A gripper finger needs a fixed place along its shaft, clear of the housing. This ring sets it.

- Shaft Ø8.97; the ring turns with it.
- At one end is a ball bearing. Its inner ring reaches Ø11.6 and turns with the shaft; the shield round it stands still and must not be touched.
- At the other end, 2.5 mm from the bearing, is the finger's side plate, pushed up by hand.
- A 3 mm square key lies in the shaft beside the plate, from 2.7 to 5.7 mm off the axis. Its keyway runs on 1.5 mm under this ring, and the key must not slide into it.
- The lugs of a retaining ring leave a Ø12.2 opening round the part.
- Four to a gripper, 6,000 a year; dry indoor air.

The outside diameter settles most of it. At Ø11.4 the ring stays inside the bearing's inner ring, so it cannot rub on the shield, and it passes the retaining ring's lugs with 0.4 mm to spare. Its edge also reaches 5.7 mm from the axis, the full height of the key, which it therefore backs.

For the same reason the outer corners are left sharp and only the bore is chamfered. The bore is Ø9.1, an easy slide on the shaft.

The ring carries no torque, so brass C360 turned from bar is enough, and it does not rust. It is faced to 2.5 mm, because that length places the finger.

CAD program (build123d, mm):

```python
"""Spacer."""

from build123d import *

LEAD_IN = 0.3
BEARING_W = 5
BEARING_Y = 8
FINGER_Y = 45
PLATE_T = 7
SPACER_D, SPACER_BORE = 11.4, 9.1
SPACER_Y = BEARING_Y + BEARING_W
SPACER_L = FINGER_Y / 2 - PLATE_T - SPACER_Y
BOTTOM = (Align.CENTER, Align.CENTER, Align.MIN)

with BuildPart() as spacer:
    Cylinder(SPACER_D / 2, SPACER_L, align=BOTTOM)
    Hole(SPACER_BORE / 2)
    chamfer(spacer.edges().filter_by(GeomType.CIRCLE).sort_by(SortBy.RADIUS)[:2], LEAD_IN)

result = spacer.part
```
